We need 4,800 shafts a year for a small outrunner motor that drives a drone propeller directly. All heights are from the motor's mounting face.

- Two ball bearings, 3 mm bore, stand at 0.2 to 3.2 and 17 to 20. Their inner rings must sit tight; the bearings have extra clearance for that.
- The rotor bell has a 2.98 mm bore from 20.3 to 29.5 and is pressed on from above. Its M2.5 set screw points at the axis at 23.5.
- The propeller adapter sits on the bell at 29.5, is screwed to it and is centred by the shaft's end, in a socket 3.02 wide and 2.5 deep.
- Under the lower bearing come a 0.5 shim and a DIN 6799 clip, size 2.3, which hold the rotor against 8 N of lift. Below the face there is a space 7.5 wide and 9 deep.

Peak torque is 0.12 N m, top speed 8,000 rpm, outdoors.

Tight bearing seats decide this piece. I turn it from 420 stainless, harden it and grind it centreless to 3 mm, +0 to +4 microns, one diameter over the whole length. That gives a light press in both inner rings and about 0.02 mm of interference in the bell. Torque is no problem: it goes from the bell through the screws into the adapter, past the shaft, and even the whole 0.12 N m would make only 23 MPa.

It runs from -2.4 to 31.5. The top stands 2 mm into the adapter's socket and stops 0.5 short of its floor, so the adapter seats on the bell. The clip's groove is 2.3 in diameter and 0.7 wide, with its upper edge at -0.3, right under the shim. It lies below both bearings, where no torque passes.

A flat, 0.2 deep and 4 long, is centred on the set screw, so that a burr can't lock the bell on when the shaft is pressed out. Both ends have 0.3 chamfers to start the presses.

CAD program (CadQuery, mm):

```python
"""Motor shaft."""

import cadquery as cq

TUBE_TOP = 20
BEARING_W = 3
BEARING_Z = (0.2, TUBE_TOP - BEARING_W)
SET_SCREW_Z = 23.5
SHIM_T = 0.5
GROOVE_D = 2.3
GROOVE_W = 0.7
CLIP_TOP = BEARING_Z[0] - SHIM_T
SHAFT_D, SHAFT_FROM, SHAFT_TO = 3, -2.4, 31.5
SHAFT_FLAT, SHAFT_FLAT_L = 1.3, 4  # for the set screw: distance from the axis, length

groove = (
    cq.Workplane("XY", origin=(0, 0, CLIP_TOP - GROOVE_W))
    .circle(SHAFT_D)
    .circle(GROOVE_D / 2)
    .extrude(GROOVE_W)
)
flat = cq.Workplane("XY", origin=(SHAFT_FLAT, 0, SET_SCREW_Z)).box(
    SHAFT_D, SHAFT_D, SHAFT_FLAT_L, centered=(False, True, True)
)

result = (
    cq.Workplane("XY", origin=(0, 0, SHAFT_FROM))
    .circle(SHAFT_D / 2)
    .extrude(SHAFT_TO - SHAFT_FROM)
    .edges("%CIRCLE")
    .chamfer(0.3)
    .cut(groove)
    .cut(flat)
)
```
